- Job: the middle shaft of a two-stage reduction in a small electric helicopter. It takes power from a belt pulley and drives the rotor's gear.
- Datum: the upper face of the lower bearing, up positive.
- Bearings: two 6001 (12 × 28 × 8), at −8 to 0 and at +39 to +47.
- Driven gear: acetal, 62 teeth, module 2, 20°, from +4 to +26, its axis 79 mm away.
- Pulley: bore 12.02, from −56 to −23, belt centred at −35. Its hub has a 4.1 mm cross hole at −51.5.
- Load: 12.3 N m at peak, with about 450 N of belt pull. Speed 4,740 rpm, one direction.
- The gear runs dry, in dust and damp.
- 300 a year.

A centre distance of 79 mm with a 62-tooth gear leaves 17 teeth for the pinion. I cut it in one with the shaft, so there is no key or press fit to work loose. It is 24 mm wide and stands 1 mm past the gear on both sides, so the acetal wears evenly.

The pulley hangs below the lower bearing, and that sets the bending: 450 N × 31 mm = 14 N m, or 82 MPa in the 12 mm journal. The torque adds 36 MPa, more at the edge of the cross hole. That calls for 42CrMo4. The shaft is turned, hobbed and drilled while soft, then hardened, and the journals are ground to 11.99. Bare steel would rust in the damp, and rusty teeth would file the acetal away, so the whole shaft then gets 10 µm of chemical nickel, which brings the journals to 12.01 for a tight fit.

Shoulders of 16 mm bear on the bearings' inner rings only and locate the shaft both ways. A 4 mm bolt through the pulley's hub carries about 1 kN in each shear plane.

CAD program (build123d, mm):

```python
"""Countershaft."""

import math
from build123d import *

X = Vector(1, 0, 0)
LEFT, RIGHT = SIDES = (1, -1)


def cos(degrees):
    return math.cos(math.radians(degrees))


def tan(degrees):
    return math.tan(math.radians(degrees))


CLOSE = {3: 3.1, 4: 4.1, 5: 5.1, 6: 6.1}  # for bolts in shear
BEARINGS = {6002: (15, 32, 9), 6001: (12, 28, 8), 6000: (10, 26, 8), 6806: (30, 42, 7), "F6800": (10, 19, 5), "F688": (8, 16, 5), 688: (8, 16, 5), 685: (5, 11, 5)}  # ISO 15
LEAD_IN = 0.5
K6 = 0.01
LOWER_BLOCK_Z = 369
MIDDLE_BLOCK_Z = 408
MODULE = 2
PINION_TEETH = 17
BACKLASH = 0.15
GEAR_Z = 373
GEAR_W = 22
COUNTER_D = 12
BELT_Z = 334
PULLEY_HUB_TOP, PULLEY_PIN = 21, 16.5  # the end of the pulley's hub and its cross hole, below the belt's middle


def drilled(d, at, way, depth, point=False):
    add(Solid.make_cylinder(d / 2, depth, Plane(at, z_dir=way)), mode=Mode.SUBTRACT)
    if point:
        add(Solid.make_cone(d / 2, 0, d / 2 / tan(59), Plane(Vector(at) + way * depth, z_dir=way)), mode=Mode.SUBTRACT)


def stepped(z, *steps, edge=LEAD_IN):
    """(diameter, z) along steps of (diameter, length), chamfered at both ends; a bore takes a negative edge."""
    points = []
    for d, length in steps:
        points += [(d, z), (d, z + length)]
        z += length
    (d0, z0), (d1, z1), c = points[0], points[-1], abs(edge)
    return [(d0 - 2 * edge, z0), (d0, z0 + c), *points[1:-1], (d1, z1 - c), (d1 - 2 * edge, z1)] if edge else points


def half_section(outside, bore=0):
    """The sketch that a turned piece is revolved from; bore is a diameter or a list like outside."""
    inside = bore if isinstance(bore, list) else [(bore, outside[0][1]), (bore, outside[-1][1])]
    with BuildSketch(Plane.XZ) as sketch:
        Polygon(*[(d / 2, z) for d, z in outside + inside[::-1]], align=None)
    return sketch.sketch


def cross_hole(d, z, across, way=X):
    drilled(d, Vector(0, 0, z) - way * (across / 2), way, across)


def gear_outline(teeth):
    """Involute teeth of 20 degrees, the first along x."""
    pitch_r = MODULE * teeth / 2
    base, root, tip = pitch_r * cos(20), pitch_r - 1.25 * MODULE, pitch_r + MODULE
    involute = lambda r: math.sqrt((r / base) ** 2 - 1) - math.acos(base / r)
    half = lambda r: math.degrees((math.pi * MODULE / 2 - BACKLASH) / (2 * pitch_r) + involute(pitch_r) - involute(max(r, base)))
    start = max(base, root)
    radii = [start + (tip - start) * (k / 4) ** 1.5 for k in range(5)]
    with BuildSketch() as outline:
        with BuildLine():
            edges = []
            for k in range(teeth):
                at = lambda r, side, tooth=k: Vector(r, 0).rotate(Axis.Z, 360 * tooth / teeth + side * half(r))
                for side in SIDES:
                    edges.append(Edge.make_spline([at(r, side) for r in radii]))
                    if root < base:
                        edges.append(Edge.make_line(at(root, side), at(base, side)))
                edges.append(Edge.make_three_point_arc(at(tip, -1), at(tip, 0), at(tip, 1)))
                edges.append(Edge.make_three_point_arc(at(root, 1), at(root, 0, k + 0.5), at(root, -1, k + 1)))
            add(edges)
        make_face()
    return outline.sketch


PINION_Z, PINION_W = GEAR_Z - 1, GEAR_W + 2


def countershaft_blank(journal=COUNTER_D + K6):
    """Along z, up positive; the brief's datum, the upper face of the lower bearing, lies at z = 369 (LOWER_BLOCK_Z)."""
    low = BELT_Z - PULLEY_HUB_TOP - 2
    with BuildPart() as blank:
        revolve(half_section(stepped(low, (journal, LOWER_BLOCK_Z - low), (16, PINION_Z - LOWER_BLOCK_Z), (MODULE * (PINION_TEETH + 2), PINION_W),
                                     (16, MIDDLE_BLOCK_Z - PINION_Z - PINION_W), (journal, BEARINGS[6001][2]), edge=LEAD_IN + (journal - COUNTER_D) / 2)))
    return blank.part


with BuildPart() as shaft:
    add(countershaft_blank())
    with BuildSketch(Plane.XY.offset(PINION_Z)):
        Circle(MODULE * PINION_TEETH)
        add(gear_outline(PINION_TEETH), mode=Mode.SUBTRACT)
    extrude(amount=PINION_W, mode=Mode.SUBTRACT)
    cross_hole(CLOSE[4], BELT_Z - PULLEY_PIN, COUNTER_D + 2)

result = shaft.part
```
